- Holds groceries or hot meals in a delivery robot: 10 kg, at least 28 litres. Staff lift it out daily and wash it.
- It hangs in a plate's opening of 362 × 282 mm with 38 mm corners. Datum: the opening's middle, top of the plate.
- A floor lies 373 mm below. Bulkheads stand 190 mm fore and aft, and leads run 151 mm to each side.
- At plate level, ledges begin 160 mm to each side.
- The lid's seal lands on its rim: a soft bead 10 mm wide and high, on a ring of 370 × 290 mm between middles. It hangs from a pan 10 mm above the plate and should be squeezed to 7 mm.
- The hands have no room outside the walls.
- 50 a year.

A deep, smooth, washable box at 50 a year suits rotomoulding, whose tool carries no pressure. HDPE is tough and stands hot water. The piece is moulded as a closed box; the router then cuts the cover away and trims the rim.

Walls are 3 mm, so the rim's top lies 3 mm above the plate and squeezes the seal to 7 mm. The 14 mm rim reaches 2 mm past the seal.

At the rim the body is 356 × 276 mm, with 1.5 degrees of draft. It is 369 mm deep and holds 32 litres. The 4 mm left under it absorbs about 1 per cent of shrinkage error, so it always hangs by the rim.

Shallow flutes stiffen the walls and floor. Near the top of each end wall a deeper one, 9 mm, makes a ridge inside, under which the fingers lift. Inside, the bottom edges have a 5 mm radius for easy washing.

CAD program (CadQuery, mm):

```python
"""Tub. It lifts out to be emptied and washed. X points forward, Z up; the opening's middle lies at x = -70, y = 0, and the plate's top at z = 532."""

import math
import cadquery as cq

WALL = 3
FRAME_Z = 117
FRAME_H = 40
SHEET = 2
FLOOR_Z = FRAME_Z + FRAME_H
FLOOR_TOP = FLOOR_Z + SHEET
REAR_HOOP_X = -260
FRONT_HOOP_X = 120
DECK_Z = 530
DECK_TOP = DECK_Z + SHEET
TUB_X, TUB_L, TUB_W, TUB_CORNER, TUB_EDGE = (REAR_HOOP_X + FRONT_HOOP_X) / 2, 356, 276, 35, 8  # 32 litres
TUB_FLANGE, TUB_ROOT, TUB_DRAFT, TUB_FLOOR_Z = 14, 2, 1.5, FLOOR_TOP + 4  # it hangs by its flange, so its moulded height sets nothing
FLUTE_R, FLUTE_DEPTH, FLUTE_Z, GRIP_DEPTH, GRIP_Z = 16, 4, 340, 9, 490


def tub_outline(z, gap=0):
    outline = cq.Sketch().rect(TUB_L - 2 * gap, TUB_W - 2 * gap).vertices().fillet(TUB_CORNER - gap)
    return cq.Workplane("XY", origin=(TUB_X, 0, z)).placeSketch(outline)


def tub_body(inset=0):
    """The fluted body below the flange, solid."""
    def wall(z, size):
        return size / 2 - (DECK_TOP - z) * math.tan(math.radians(TUB_DRAFT))

    body = (
        tub_outline(DECK_TOP + inset, inset)
        .extrude(-(DECK_TOP - TUB_FLOOR_Z), taper=TUB_DRAFT)
        .faces("<Z").edges().fillet(TUB_EDGE - inset)
    )
    radius = FLUTE_R + inset
    side_flute = (
        cq.Workplane("YZ", origin=(TUB_X - TUB_L, 0, 0))
        .pushPoints([(wall(FLUTE_Z, TUB_W) + FLUTE_R - FLUTE_DEPTH, FLUTE_Z)])
        .circle(radius)
        .extrude(2 * TUB_L)
    )
    across = cq.Workplane("XZ", origin=(TUB_X, TUB_L, 0))
    floor_flute = across.pushPoints([(0, TUB_FLOOR_Z + FLUTE_DEPTH - FLUTE_R)]).circle(radius).extrude(2 * TUB_L)
    body = body.cut(side_flute).cut(side_flute.mirror("XZ")).cut(floor_flute)
    for z, depth in ((FLUTE_Z - 40, FLUTE_DEPTH), (GRIP_Z, GRIP_DEPTH)):  # the fingers lift it by the upper ones
        end_flute = (
            cq.Workplane("XZ", origin=(TUB_X, TUB_L, 0))
            .pushPoints([(wall(z, TUB_L) + FLUTE_R - depth, z)])
            .circle(radius)
            .extrude(2 * TUB_L)
        )
        body = body.cut(end_flute).cut(end_flute.mirror("YZ", (TUB_X, 0, 0)))
    return body


# body and flange, with the root rounded under the flange
tub = tub_body().union(tub_outline(DECK_TOP, -TUB_FLANGE).extrude(WALL))
tub = (
    tub.faces("|Z").faces(">Z[-2]")
    .wires(cq.selectors.LengthNthSelector(0)).edges()
    .fillet(TUB_ROOT)
)

# cavity, with a rounded mouth
tub = tub.cut(tub_body(WALL))
tub = (
    tub.faces(">Z")
    .wires(cq.selectors.LengthNthSelector(0)).edges()
    .fillet(TUB_ROOT + WALL)
)

result = tub
```
